A propeller motor's rear bearing sits in an aluminium base that lets go of it when hot, so a cover has to clamp it with about 5 kN and keep rain out as well. Measured from the arm's face, which the cover must not touch, the base has a 49.4 mm recess with its seat at 4 mm, and six M2.5 threads there on a 41.6 mm circle. A 34.98 mm bore leads on to the bearing's outer ring at 7 mm. Its seal is 30 mm across and must stay free. Inside the cover turns a plate of 22.5 mm diameter, whose back is at 3 mm. We build 1,200 motors a year.

The clamp force has to land on the bearing, not on the base. The cover's spigot therefore reaches the outer ring first and leaves the flange 0.2 mm clear of its seat. Six screws share the 5 kN at 833 N each, about 246 MPa in an M2.5 thread.

The spigot is 34.9 mm outside, to slip into the bore, and 31 mm inside, so it presses on the ring and misses the 30 mm seal. A closed floor 1.5 mm thick keeps rain out and runs 1 mm behind the turning plate.

The flange is 49 mm across and 3.3 mm thick, enough for countersunk heads. Its outer face stays 0.5 mm short of the arm.

It is turned from 6061 bar, faced on the spigot in a second holding, drilled in a jig and anodised.

The part in CadQuery (millimetres):

```python
"""Rear cover. Its spigot clamps the rear outer ring against the base's shoulder, and its floor shuts the end plate in."""

import cadquery as cq

BREAK = 0.3  # broken edges
BEARING_D = 35
REAR_BEARING_Z = 7
ABUTMENT_D = 31
COVER_D, COVER_T, COVER_FLOOR, COVER_SEAT, COVER_PCD, COVER_SCREWS = 49, 3.3, 1.5, 4, 41.6, 6
COVER_SPIGOT_D = BEARING_D - 0.1
COVER_DRAW = 0.2  # the flange stays clear, so that the screws' 5 kN bear on the outer ring
COVER_SCREW = (2.5, 5.6, 8, 1.5)  # ISO 10642
CLEARANCE = {2.5: 2.7, 3: 3.2}  # ISO 273, fine
SUNK = 0.05  # countersunk heads lie this far below the face

COVER_BACK = COVER_SEAT - COVER_DRAW
COVER_Z = COVER_BACK - COVER_T

r, spigot, top, floor = COVER_D / 2, COVER_SPIGOT_D / 2, REAR_BEARING_Z, COVER_Z + COVER_FLOOR
cover = (
    cq.Workplane("XZ")
    .polyline([(0, COVER_Z), (r - BREAK, COVER_Z), (r, COVER_Z + BREAK), (r, COVER_BACK), (spigot, COVER_BACK),
               (spigot, top - BREAK), (spigot - BREAK, top), (ABUTMENT_D / 2, top), (ABUTMENT_D / 2, floor), (0, floor)])
    .close()
    .revolve(360, (0, 0, 0), (0, 1, 0))
    .faces("<Z")
    .workplane(origin=(0, 0, COVER_Z))
    .polarArray(COVER_PCD / 2, 0, 360, COVER_SCREWS)
    .cskHole(CLEARANCE[COVER_SCREW[0]], COVER_SCREW[1] + 2 * SUNK, 90)
)

result = cover
```
